This link lets a small servo tilt a camera. At the servo it works in a 1.0 mm hole through a nylon arm 1.5 mm thick; at the camera it turns on a steel shoulder 3.17 mm across and 1.2 mm long. Seen from the side the two centres are 34.0 mm apart, and the arm's middle plane lies 5.95 mm inward of the shoulder's. The arm swings about 50 degrees each way, and a stalled servo pushes or pulls with 26 N. Slack at the two ends together should stay under 0.1 mm, because the camera's aim depends on it. The arm is already fixed when the link goes in, while the shoulder's bracket is still loose and can swing with it. We need 3,000 a year, for indoor use.

A 1.0 mm hole leaves room for little but wire, so the whole link is one bent piece of 0.9 mm stainless spring wire. It buckles at about 52 N, twice the stall load. The sideways step bends it harder: an estimated 1,280 MPa against about 1,500, still to be tested. Wire of 0.8 mm would see 1.4 times as much and fail there.

A straight pin in the hole would leave 0.1 mm of slack by itself. I curve the end into a hook of 4.5 mm radius instead. Across 1.5 mm of nylon the curve uses up the hole to within 0.03 mm, yet the hook can still be swung in about its own centre. It runs on behind the arm, which keeps it from slipping out.

The other end is an eye, 3.22 mm inside, so 0.05 mm free on the shoulder. It wraps 305 degrees. Between them the wire runs straight but aslant, to make up most of the 5.95 mm offset. The other bends have a radius of 1.35 mm.

The model, in OpenSCAD:

```openscad
// Pushrod.

$fn = 96;

SHOULDER_D = 3.17;
SHOULDER_L = 1.2;
SERVO_SHOULDER = 2.5;
COLLAR_H = 4.0;
RING_H = 1.0;
SPLINE_H = 3.4;
HORN_T = 1.5;
HORN_WEB = 1.5;
BRACKET_T = 1.6;
SHORT_HOLE = 5.4;
TILT_SERVO_Y = -9.5;
CORNER_HOLE_X = 23.9;
ROD_D = 0.9;
ROD_L = 34.0;
ROD_BEND_R = 1.35;
EYE_PLAY = 0.05;
EYE_SWEEP = 305;
EYE_NECK = 1.6;
HOOK_R = 4.5;  // the hook's curve fills the horn's hole to 0.03, and swings in without force
HOOK_SWEEP = 60;
COLLAR_TOP = SERVO_SHOULDER + COLLAR_H;
SPLINE_TOP = COLLAR_TOP + RING_H + SPLINE_H;
HORN_FACE = SPLINE_TOP + HORN_WEB;
ROD_BRACKET_X = -CORNER_HOLE_X - SHORT_HOLE;
EYE_R = (SHOULDER_D + EYE_PLAY + ROD_D) / 2;
ARC_STEP = 3;  // degrees of bend per facet

EYE_Y = ROD_BRACKET_X + BRACKET_T + SHOULDER_L / 2;
CRANK_Y = TILT_SERVO_Y - (HORN_FACE - HORN_T / 2);
HOOK_EXIT = asin(HORN_T / 2 / HOOK_R);
HOOK_CENTRE = [ROD_L + HOOK_R * (1 + cos(HOOK_EXIT)) / 2, 0, CRANK_Y - EYE_Y];
ROD_TOWARD = [cos(HOOK_SWEEP), 0, -sin(HOOK_SWEEP)];
ROD_HEADING = [-sin(HOOK_SWEEP), 0, -cos(HOOK_SWEEP)];
ROD_START = HOOK_CENTRE - ROD_TOWARD * HOOK_R;

// The pushrod from its tail to the end of its eye: [straight, roll about the wire, bend, radius].
function rod_steps() =
    let (
        neck = asin(ROD_BEND_R / (EYE_R + ROD_BEND_R)),
        knee = HOOK_CENTRE - (HOOK_R + ROD_BEND_R) * [cos(HOOK_EXIT), 0, sin(HOOK_EXIT)],
        span = knee - [(EYE_R + ROD_BEND_R) * cos(neck) + EYE_NECK, 0, ROD_BEND_R],
        skew = atan2(span[2], span[0])
    )
    [
        [0, 0, HOOK_SWEEP + HOOK_EXIT, HOOK_R],
        [0, 180, 90 + HOOK_EXIT - skew, ROD_BEND_R],
        [norm(span), 0, skew, ROD_BEND_R],
        [EYE_NECK, 90, 90 - neck, ROD_BEND_R],
        [0, 180, EYE_SWEEP, EYE_R]
    ];

// Moves in the wire's own frame: z runs along the wire.
function ahead(l) = [[1, 0, 0, 0], [0, 1, 0, 0], [0, 0, 1, l], [0, 0, 0, 1]];

function turn(a) = [[cos(a), -sin(a), 0, 0], [sin(a), cos(a), 0, 0], [0, 0, 1, 0], [0, 0, 0, 1]];

// An arc of radius r towards x.
function arc(a, r) = [
    [cos(a), 0, sin(a), r * (1 - cos(a))],
    [0, 1, 0, 0],
    [-sin(a), 0, cos(a), r * sin(a)],
    [0, 0, 0, 1]
];

// The frames along the wire after the one it starts from; the roll only steers the bends, so the skin never twists.
function stations(steps, start, i = 0, rolled = 0) =
    i == len(steps) ? [] :
    let (
        straight = steps[i][0],
        roll = rolled + steps[i][1],
        bend = steps[i][2],
        radius = steps[i][3],
        from = start * ahead(straight),
        n = ceil(bend / ARC_STEP),
        bends = [for (k = [0:n]) from * turn(roll) * arc(bend * k / n, radius) * turn(-roll)]
    )
    concat(
        [for (k = [(straight > 0 ? 0 : 1):n]) bends[k]],
        stations(steps, bends[n], i + 1, roll)
    );

module wire(frames, d) {
    n = $fn;
    last = len(frames) - 1;
    points = [
        for (m = frames, j = [0:n - 1])
            let (p = m * [d / 2 * cos(360 * j / n), d / 2 * sin(360 * j / n), 0, 1])
            [p[0], p[1], p[2]]
    ];
    sides = [
        for (i = [0:last - 1], j = [0:n - 1])
            let (
                a = i * n + j,
                b = i * n + (j + 1) % n
            )
            each [[a, a + n, b + n], [a, b + n, b]]
    ];
    tail = [for (j = [0:n - 1]) j];
    tip = [for (j = [n - 1:-1:0]) last * n + j];
    polyhedron(points = points, faces = concat([tail], sides, [tip]), convexity = 6);
}

side = cross(ROD_HEADING, ROD_TOWARD);
start = [
    for (k = [0:2]) [ROD_TOWARD[k], side[k], ROD_HEADING[k], ROD_START[k]],
    [0, 0, 0, 1]
];

wire(concat([start], stations(rod_steps(), start)), ROD_D);
```
